In a heater tray, three resistor ribbons run to and fro across an upward air stream. This part stands upright at mid-span, carries them and keeps neighbouring passes apart. Datum: inner face of the tray's front, at mid-height; depth runs backward.

- Ribbon: 27 high, 0.6 thick, on edge, up to 600 °C, live at 400 V.
- Layers at heights 40, 0 and -40. Each has twelve loops of two passes, 21 apart, closed at one side of the tray. Loop centres in the middle layer: depths 73.5 to 535.5, every 42. The top layer lies 7 further forward, the bottom one 7 further back.
- The ribbons are bent before this part goes on.
- Tray: 578.5 deep inside, 132 high. Front and back each have a slot of 3.4 x 40.4 at mid-height.
- Each ribbon weighs 2 kg; air at 12 m/s.
- 800 a year.

It has to go onto finished ribbons, so each loop gets a closed window that slides over its bend from the side. A window is 24 mm wide and 33 high. From its lower edge rises a tooth of 18 x 5 mm.

The guide goes on 5 mm low, which leaves 28 mm over the tooth for the 27 mm ribbon. Then it is raised. The tooth comes up between the two passes, and each pass rests in a gap 3 mm wide that stops it from fluttering.

Phlogopite mica insulates and is good for 700 °C, above the ribbon's 600. At 3 mm it is stiff enough on edge, with webs of 7 mm between layers. It is cut from sheet by water jet, for rigid mica of 3 mm would crack and split under a steel-rule die. Each of the 36 windows starts from a drilled hole, so that the piercing jet doesn't part the layers.

The body is 578 mm long and 130 high. A tenon 40 mm high at each end enters the tray's slots, and nothing else fastens it.

The part in FreeCAD (millimetres):

```python
"""Ribbon guide. Phlogopite, good for 700 C. Its windows slide over the loops; raised into place, it carries the passes and its teeth keep them from fluttering.

The origin is on the inner face of the tray's front, at mid-height; Y is up, and depth runs toward -Z."""

import FreeCAD as App
import Part
from FreeCAD import Vector

THIN = 1.5
TRAY_H = 132
TRAY_L = 580
RIBBON_W = 27
LAYER_PITCH = 40
BENDS = 24
BEND_R = 10.5
FIRST_PASS = 42
PASS_PITCH, LAYERS = 2 * BEND_R, [LAYER_PITCH * k for k in (1, 0, -1)]
STAGGER = [PASS_PITCH / 3 * k for k in (1, 0, -1)]  # no layer stands in the wake of the two below it
FAR_LOOPS = [FIRST_PASS + BEND_R + PASS_PITCH * k for k in range(1, BENDS, 2)]  # behind the front
FIRED_PLAY = 1
TENON_H = 40
GUIDE_L, GUIDE_T, GUIDE_PLAY, GUIDE_TOOTH, GUIDE_TENON = TRAY_L - THIN - 0.5, 3, 1.5, 5, 6

high = RIBBON_W + FIRED_PLAY


def slab(width, length, y, z):
    """Box of the guide's thickness, from y upwards and centred on z."""
    return Part.makeBox(GUIDE_T, width, length, Vector(-GUIDE_T / 2, y, z - length / 2))


middle = (THIN - TRAY_L) / 2
plate = slab(TRAY_H - 2, GUIDE_L, -(TRAY_H - 2) / 2, middle)
tenons = slab(TENON_H, TRAY_L + 2 * GUIDE_TENON, -TENON_H / 2, middle)
guide = plate.fuse(tenons).removeSplitter()

windows = []
for y, shift in zip(LAYERS, STAGGER):
    for depth in FAR_LOOPS:
        window = slab(high + GUIDE_TOOTH, PASS_PITCH + 2 * GUIDE_PLAY, y - high / 2, shift - depth)
        tooth = slab(GUIDE_TOOTH, PASS_PITCH - 2 * GUIDE_PLAY, y - high / 2, shift - depth)
        windows.append(window.cut(tooth))

result = guide.cut(windows).removeSplitter()
Part.show(result)
```
